- A fixture's table, 10 thick, rests on a steel bearer 12 thick that stops 74.5 mm short of each end. At the front this leaves a step that hands and hoses catch on. The part fills it.
- Datum: the table's end, at its front edge, on its underside.
- Threads in the underside: M3, 5 deep, at 16 and 60 from the end and 5 behind the front edge.
- The same piece should fit the left and the right end.
- No load but a bump.
- Two per table, 80 a year.

To carry on the bearer's front edge, the bar is as high as the bearer, 12 mm, and 74 long. That leaves 0.5 mm to the bearer's end, so neither part has to be fitted to the other.

The lower outer corner is cut off by 6 mm, since that is where a knee or a hose would meet it. The profile is the same through its whole thickness of 10, so one piece serves both ends of the table when it is turned round.

I laser the profile from 10 mm aluminium plate and then drill two holes of 3.4 through its height. They lie in the middle of the thickness, which matches the threads 5 mm behind the table's edge. An M3x16 screw passes the 12 mm and takes 4 mm of thread, enough for a part that carries nothing.

CAD program (build123d, mm):

```python
"""Edge bar, drawn upside down: Z points down from the table's underside, X runs inward from the table's end, and Y = 0 is the middle of the thickness, 5 behind the table's front edge."""

from functools import cache
from build123d import *

EDGE_BAR, EDGE_BAR_SCREWS = (74, 10, 6), ((16, 0), (60, 0))  # length, thickness and chamfer of the bars beside the bearer
BEARER = 12
CLEAR = {3: 3.4, 4: 4.5, 5: 5.5, 6: 6.6, 8: 9, 10: 11}
HERE = Location()
CUT = Mode.SUBTRACT


def face_at(origin, out, x):
    """A frame on a face, its Z pointing out of the metal."""
    return Location(Plane(origin, x_dir=x, z_dir=out))


def top(z):
    return Pos(0, 0, z)


def front(y):
    """Looks toward -Y; its x, y are X, Z."""
    return face_at((0, y, 0), (0, -1, 0), (1, 0, 0))


def on(frame, spots, turn=HERE):
    return [frame * Pos(*spot) * turn for spot in spots]


def outline(*points):
    """A polygon of (x, y) or (x, y, corner radius)."""
    area = sum(a[0] * b[1] - a[1] * b[0] for a, b in zip(points, points[1:] + points[:1]))
    with BuildSketch() as sketch:
        Polygon(*[tuple(p[:2]) for p in points[::1 if area > 0 else -1]], align=None)
        for x, y, r in (p for p in points if len(p) > 2 and p[2]):
            fillet(sketch.vertices().sort_by_distance((x, y, 0))[0], r)
    return sketch.sketch


def prism(sketch, z0, z1, at=HERE, mode=Mode.ADD):
    extrude(at * top(min(z0, z1)) * sketch, abs(z1 - z0), dir=Plane(at).z_dir, mode=mode)


@cache
def spun(*profile):
    """The solid that a profile of (r, z) sweeps round Z."""
    with BuildPart() as part:
        revolve(Plane.XZ * outline(*profile), Axis.Z)
    return part.part


def sink(tool, places):
    with Locations(*places):
        add(tool, mode=CUT)


def holes(places, d, depth, counterbore=None):
    """Plain holes, with a counterbore (diameter, height) above the face that a head bears on."""
    r, h = (counterbore[0] / 2, counterbore[1]) if counterbore else (0, 0)
    sink(spun((0, -depth), (d / 2, -depth), (d / 2, 0), *([(r, 0), (r, h)] if counterbore else []), (0, h)), places)


length, t, bevel = EDGE_BAR
with BuildPart() as part:
    prism(outline((0, 0), (length, 0), (length, BEARER), (bevel, BEARER), (0, BEARER - bevel)), -t / 2, t / 2, front(0))
    holes(on(top(BEARER), EDGE_BAR_SCREWS), CLEAR[3], BEARER)

result = part.part
```
